This rod joins the piston of a gas-loaded cylinder to an eye on a robot's lower arm. It only ever pulls. Distances are from the eye's pin.

- Eye: end face at 86 mm, thread M24 × 2, 35 mm deep.
- Piston: 36 mm long, its rod-side face at 469 mm; on that side a recess 28 mm across and 10 mm deep, then thread M24 × 2 right through.
- Oil on the rod side of the piston, air on the other; no leak through the thread.
- Gland, seal and wiper for a 36 mm rod, stroke about 250 mm.
- Pull 39 kN in slow service, 73 kN at 350 bar.
- Foam dust outside, under a bellows.
- 300 a year.

Since the rod is never pushed, buckling does not count and the threaded ends decide its strength. The smallest section is the 21 mm relief behind each thread, 346 mm². It sees 113 MPa at 39 kN and 212 MPa at 73 kN, which suits quenched and tempered 42CrMo4.

The rod is turned on a centre, threaded at both ends, then ground and hard chromed, because the seal runs on it. Its 36 mm part is 383 mm long, from the piston's face to the eye's face, and both shoulders seat squarely.

At the piston a 27.96 mm neck fills the recess and centres the piston, which a thread alone would not do well. An O-ring in a groove of that neck keeps the oil out of the thread. The eye's stud is 32 mm long and stops short of the end of its hole.

CAD program (CadQuery, mm):

```python
"""Piston rod."""

import cadquery as cq

SLIP = 0.04
LEAD = 1
CORD_DEPTH = 2.5
CORD_WIDTH = 4
ROD_D = 36
ROD_THREAD = (24, 2)
PISTON_X = -505
PISTON_L = 36
ROD_SHOULDER = -86
ROD_STUD = 32

ROD_RELIEF, ROD_NECK = (21, 4), (28, 10)  # the neck centres the piston, and its O-ring shuts the thread off from the oil
PISTON_THREAD_L = PISTON_L - ROD_NECK[1]

thread_r = ROD_THREAD[0] / 2
relief_r = ROD_RELIEF[0] / 2
neck_r = (ROD_NECK[0] - SLIP) / 2
groove_r = ROD_NECK[0] / 2 - CORD_DEPTH
rod_r = (ROD_D - 0.06) / 2

thread_end = PISTON_X + PISTON_THREAD_L - ROD_RELIEF[1]
neck_start = PISTON_X + PISTON_THREAD_L + 0.5
neck_end = PISTON_X + PISTON_L
groove_start = neck_end - 1.5 * CORD_WIDTH
stud_start = ROD_SHOULDER + ROD_RELIEF[1]
stud_end = ROD_SHOULDER + ROD_STUD

# half section (radius, height)
profile = [
    (0, PISTON_X),
    # piston thread and its relief
    (thread_r - LEAD, PISTON_X),
    (thread_r, PISTON_X + LEAD),
    (thread_r, thread_end),
    (relief_r, thread_end),
    (relief_r, neck_start),
    # neck with the O-ring groove
    (neck_r - LEAD, neck_start),
    (neck_r, neck_start + LEAD),
    (neck_r, groove_start),
    (groove_r, groove_start),
    (groove_r, groove_start + CORD_WIDTH),
    (neck_r, groove_start + CORD_WIDTH),
    (neck_r, neck_end),
    # rod
    (rod_r - LEAD, neck_end),
    (rod_r, neck_end + LEAD),
    (rod_r, ROD_SHOULDER - LEAD),
    (rod_r - LEAD, ROD_SHOULDER),
    # relief and stud
    (relief_r, ROD_SHOULDER),
    (relief_r, stud_start),
    (thread_r, stud_start),
    (thread_r, stud_end - LEAD),
    (thread_r - LEAD, stud_end),
    (0, stud_end),
]

result = cq.Workplane("XZ").polyline(profile).close().revolve(360, (0, 0), (0, 1))
```
